Our pool robot carries its gearmotor off-centre and would sink tilted. I need ballast for the opposite side: about 400 N mm about the robot's middle plane, measured under water. The pocket for it is centred about 155 mm from that plane.

Take the inner face of the pocket's cover as datum. The pocket floor lies 37 mm behind it. At the cover a frame 10 mm deep surrounds the ballast, open 81.4 mm long and 41.3 mm high; behind the frame the pocket is at least 80.4 x 51.5 mm. The ballast must not rattle about, and the frame is what holds it. It sits in chlorinated water for years, next to plastic walls that it mustn't cut. We need 20,000 a year.

400 N mm at 155 mm is 2.6 N under water. Plain steel would rust in the pool, so I use 316 stainless.

A solid block that filled the frame would weigh over 0.9 kg, three times too much. A small solid block would weigh the right amount but rattle. A standard hollow section, 80 x 40 x 5 mm, solves both: its outside fills the frame with 0.7 mm to spare at each end and 0.65 mm above and below, and its length sets the mass.

I saw it to 36.5 mm, which leaves 0.5 mm to the pocket floor. The section has 1,057 mm² of metal, so the piece weighs 0.31 kg, and 2.6 N once the water's lift is taken off. There is no forming and no tool to pay for. Tumbling takes the burrs off the sawn ends, so that they don't cut the plastic.

One fit needs a longer pocket. Behind the frame the pocket narrows to 80.4 mm, 0.2 mm more than the section at each end, but hollow section is commonly sold to 1% on its sides, so it may measure 80.8 mm. Such a piece would jam short of the pocket floor and keep the cover from closing. So I ask the pocket's designer to make it 1 mm longer, at least 81.4 mm all the way down, which leaves the largest section 0.3 mm at each end. The frame and the weight can stay as they are.

The part in CadQuery (millimetres):

```python
"""Trim weight. A length of hollow section 80 x 40 x 5 that offsets the gearmotor, so that the robot sinks level."""

import cadquery as cq

TRIM, TRIM_WALL, TRIM_L = (80, 40, 7.5), 5, 36.5  # section (length, height, corner radius), its wall, and the length sawn off

long, high, r = TRIM

weight = cq.Workplane("XY").rect(long, high).extrude(-TRIM_L).edges("|Z").fillet(r)
bore = (
    cq.Workplane("XY", origin=(0, 0, 1))
    .rect(long - 2 * TRIM_WALL, high - 2 * TRIM_WALL)
    .extrude(-TRIM_L - 2)
    .edges("|Z")
    .fillet(r - TRIM_WALL)
)

result = weight.cut(bore)
```
